- Pivot for a small steel star wheel that counts the turns of a clock spring and ends the wind.
- It stands in the barrel's brass cover, 2.5 mm thick, in a 4 mm hole 12 mm from the barrel's axis. Inside, the spring's edge lies 0.25 mm under the cover.
- The star is 1.5 mm thick with a 5 mm bore. It must turn freely and not come off.
- A finger 3 mm thick sweeps past at star height, and comes within 4.8 mm of the stud's axis.
- A fixed plate lies 3.5 mm above the cover.
- When the wind ends, 1.2 N m about the barrel's axis is stopped here: 100 N sideways, and some wedging. Allow 200 N.
- One a product, 100 a year.

Turned in one piece from C45 rod, the stud is pivot, shoulder and retaining head at once, and needs no thread.

The foot is 4.02 mm, turned to 4 s6 (4.019 to 4.027 mm) as a heavy press fit in the 4 mm hole, which the cover's designer is asked to ream to 4 H7. A foot of 4.05 mm would be 0.05 mm over the hole, where this fit has 0.027 mm at most, and the brass would yield and swell round it. The foot is 2.4 mm long in a 2.5 mm cover, so it cannot touch the spring. At 200 N it bears on the brass with 21 MPa on average (200 / (4.02 × 2.4)), and its own shear is 16 MPa.

The journal is 4.95 mm across and 1.7 mm long, which gives the star 0.05 mm of play across and 0.2 mm endwise. Being wider than the foot, it also stops the pressing at the right depth.

The head is 7 mm across. It holds the star, and its 3.5 mm radius clears the finger's tip by 1.3 mm. With 1.3 mm of height the stud stands 3 mm above the cover, half a millimetre under the plate.

The model, in CadQuery:

```python
"""Star stud."""

import cadquery as cq

SHEET = 1.5
SHAKE = 0.1
PLAY = 0.05
COVER_T = 2.5
STAR_BORE = 5
STUD_D = 4
STUD_PRESS = 0.02  # s6, for a hole reamed to 4 H7
STUD_HEAD = 7
STUD_HEAD_H = 1.3

STUD_L = SHEET + 2 * SHAKE

stud = (
    cq.Workplane("XY", origin=(0, 0, SHAKE - COVER_T))
    .circle((STUD_D + STUD_PRESS) / 2)
    .extrude(COVER_T - SHAKE)
    .faces("<Z")
    .edges()
    .chamfer(0.2)
    .faces(">Z")
    .workplane()
    .circle((STAR_BORE - PLAY) / 2)
    .extrude(STUD_L)
    .faces(">Z")
    .workplane()
    .circle(STUD_HEAD / 2)
    .extrude(STUD_HEAD_H)
    .faces(">Z")
    .edges()
    .chamfer(0.3)
)

result = stud
```
